The idle drum at the tail of a small belt conveyor turns on a fixed shaft, and that shaft also sets the belt's tension and tracking. Sizes are from the conveyor's middle.

The side rails' inner faces are 90 out. Each has a channel 15.3 high and 15 deep, open toward the belt, in which the shaft's end can slide along the conveyor. The drum is 176 long, with a 15 x 32 x 9 ball bearing flush in each end. In each rail an M6 take-up screw, parallel to the belt and 97 out, pulls the shaft's end back; the two are set one by one.

If the belt jams at the motor's peak, the drum pulls with about 1,500 N. The place is dry, with some glue dust. 60 a year.

A 15 mm ground bar of C45 fits the bearings and the 15.3 mm channels as it comes. So the shaft is only faced, chamfered 0.5 at both ends, cross-tapped in a jig and blackened.

The channels' floors are 210 apart, and the shaft is 209 long. The 1 mm of play lets it stand slightly askew when the belt is tracked.

An M6 thread goes right through the shaft 97 mm to each side of the middle. The take-up screws pull directly in it, with no extra blocks.

Each bearing's middle is 83.5 out, so the lever to the screw is 13.5 mm. A jammed belt bends the shaft with 750 N x 13.5 mm = 10 N m, or about 31 N/mm² in a 15 mm bar.

CAD program (FreeCAD, mm):

```python
"""Tail shaft."""

import FreeCAD as App
import Part
from FreeCAD import Vector

CONVEYOR_GAP = 180
CONVEYOR_RAIL = (20, 80)
DRUM_BEARING = (15, 32, 9)
LEAD_IN = 0.5


def rod(diameter, start, end):
    """A round bar from one point to another."""
    along = Vector(*end) - Vector(*start)
    return Part.makeCylinder(diameter / 2, along.Length, Vector(*start), along)


RAIL_W = CONVEYOR_RAIL[0]
TAIL_SHAFT = DRUM_BEARING[0]
TENSION_AT = -3  # the take-up screw, from the rail's middle toward the belt
TAIL_SHAFT_LEN, TAIL_SCREWS = CONVEYOR_GAP + 29, CONVEYOR_GAP / 2 + RAIL_W / 2 + TENSION_AT


def make_tail_shaft():
    shaft = rod(TAIL_SHAFT, (0, 0, -TAIL_SHAFT_LEN / 2), (0, 0, TAIL_SHAFT_LEN / 2))
    shaft = shaft.makeChamfer(LEAD_IN, [e for e in shaft.Edges if isinstance(e.Curve, Part.Circle)])
    return shaft.cut([rod(6, (-10, 0, s * TAIL_SCREWS), (10, 0, s * TAIL_SCREWS)) for s in (-1, 1)])


result = make_tail_shaft()
Part.show(result)
```
